- Cushions the end stops of a robot's shoulder and elbow. One pad lies at each end of two curved grooves in an aluminium arm.
- Grooves: 18 mm wide, 30 mm deep; mean radius 76 mm at the shoulder, 58.5 mm at the elbow. Their ends are milled to suit the pad.
- Above: a fixed steel face, 40 mm from the groove's floor. Screw heads stand out of it over the groove, by 6 mm at the shoulder and 5 mm at the elbow, and the pads pass under them.
- A steel block 17 mm wide, reaching within 1 mm of the floor, strikes the pad's free end squarely.
- Worst blow: 204 J at the shoulder, to be taken within about 15 mm. Peak drive torque with the arm's weight gives 22.5 kN.
- Grease and dust are present.
- Same pad in all four places: 1,200 a year.

To take 204 J in 15 mm, the pad must push back with 13.6 kN on average, so a soft rubber is out. Polyurethane of 75 Shore D is stiff enough, and a plain block of it can be sawn from bar without a mould.

The tighter groove sets the plan. Over a length of 42 mm its outer wall curves by 3.4 mm, which leaves 14.6 mm for a straight pad; 14 mm fits both grooves. Corners of 5 mm radius follow the milled ends. At 32 mm high, the pad has 8 mm of air below the steel face, but only 2 mm below the screw heads at the shoulder and 3 mm at the elbow. With the gaps beside it, that is its room to bulge.

One countersunk M4 holds it, 14 mm behind the middle. The head's edge is then 30 mm from the struck end, so a squeeze of 15 mm does not reach it.

CAD program (build123d, mm):

```python
"""Stop pad. Polyurethane of 75 Shore D, pressed along its length; the groove guides it and leaves it room to bulge"""

import math
from typing import NamedTuple
from build123d import *

PITCH = {3: 0.5, 4: 0.7, 5: 0.8, 6: 1, 8: 1.25, 10: 1.5, 12: 1.75, 32: 1.5}
CLEAR = {3: 3.4, 4: 4.5, 5: 5.5, 6: 6.6, 8: 9, 10: 11, 12: 13.5}
SUNK = {4: 9, 5: 11.2}                   # ISO 10642 heads
STOP_PAD, STOP_PAD_H, STOP_PAD_SCREW = (42, 14, 5), 32, 14             # the pads in the grooves' ends
X = Vector(1, 0, 0)
Y = Vector(0, 1, 0)
Z = Vector(0, 0, 1)


class Holes(NamedTuple):
    """Round features, entered at the points "at" from the side "out": drill, tap, ream, sink (a counterbore) or bore."""
    name: str
    kind: str
    at: list
    out: Vector
    d: float
    depth: float
    lead: float = 0         # lead-in chamfer
    through: bool = False
    over: float = 0         # metal that stands above the mouth
    cored: float = 0        # diameter that is there already
    fine: float = 0         # pitch of a fine thread


class Flat(NamedTuple):
    """A milled face or pocket floor: all inside the outline is taken away up to "high" above the plane."""
    name: str
    kind: str
    plane: Plane
    outline: Sketch
    high: float
    cutter: float = 20


def facing(out, at):
    """The plane through a point that looks along an axis; its x is the piece's x, or y where it looks along x."""
    return Plane(at, x_dir=Y if abs(out.X) > 0.5 else X, z_dir=out)


def spun(profile, plane=Plane.XY):
    """A body of revolution about the plane's normal, from corners (r, z) or (r, z, radius)."""
    with BuildPart(mode=Mode.PRIVATE) as body:
        with BuildSketch(Plane(plane.origin, x_dir=plane.x_dir, z_dir=-plane.y_dir)):
            add(outline(profile))
        revolve(axis=Axis(plane.origin, plane.z_dir))
    return body.part


def outline(corners):
    """A flat face from corners (u, v) or (u, v, radius)."""
    face = Face(Wire.make_polygon([c[:2] for c in corners]))
    for u, v, radius in (c for c in corners if len(c) == 3):
        face = face.fillet_2d(radius, [min(face.vertices(), key=lambda p: math.hypot(p.X - u, p.Y - v))])
    return face if face.normal_at().Z > 0 else -face


def thread_pitch(holes):
    return holes.fine or PITCH.get(holes.d, 0)


def drilled_depth(holes):
    """How far the drill's full diameter goes ahead of a tap or reamer."""
    return holes.depth + (0 if holes.through else 3 * thread_pitch(holes) if holes.kind == "tap" else 0.55)


def drill_size(holes):
    return {"tap": round(holes.d - thread_pitch(holes), 2), "ream": holes.d - 0.2}.get(holes.kind, holes.d)


def machine(cuts):
    """Takes the machined features out of the piece that is being built."""
    for cut in cuts:
        if isinstance(cut, Flat):
            extrude(cut.plane * cut.outline, amount=cut.high, mode=Mode.SUBTRACT)
            continue
        r, core = cut.d / 2, drill_size(cut) / 2
        mouth = [(r + cut.lead, cut.over), (r + cut.lead, 0), (r, -cut.lead)][not cut.over:] if cut.lead else [(r, cut.over)]
        blind = cut.kind in ("tap", "ream") and not cut.through
        floor = [(core, -cut.depth), (core, -drilled_depth(cut)), (0, -drilled_depth(cut) - 0.6 * core)] if blind else [(0, -cut.depth)]
        if cut.depth:
            tool = spun([(0, cut.over), *mouth, (r, -cut.depth), *floor])
        else:   # only a face, round what is cored
            tool = spun([(cut.cored / 2, cut.over), (r, cut.over), (r, 0), (cut.cored / 2, 0)])
        add([facing(cut.out, p) * tool for p in cut.at], mode=Mode.SUBTRACT)


def spots(cuts, name):
    return next(c.at for c in cuts if c.name == name)


def countersink(places, size):
    """Seats of ISO 10642 heads at the places (point, way out)."""
    cone = spun([(0, 0), (SUNK[size] / 2, 0), (0, -SUNK[size] / 2)])
    add([facing(out, p) * cone for p, out in places], mode=Mode.SUBTRACT)


def stop_pad_cuts():
    return [Holes("screw", "drill", [Vector(STOP_PAD_SCREW, 0, STOP_PAD_H)], Z, CLEAR[4], STOP_PAD_H, through=True)]


with BuildPart() as pad:
    with BuildSketch():
        RectangleRounded(*STOP_PAD)
    extrude(amount=STOP_PAD_H)
    machine(stop_pad_cuts())
    countersink([(p, Z) for p in spots(stop_pad_cuts(), "screw")], 4)

result = pad.part
```
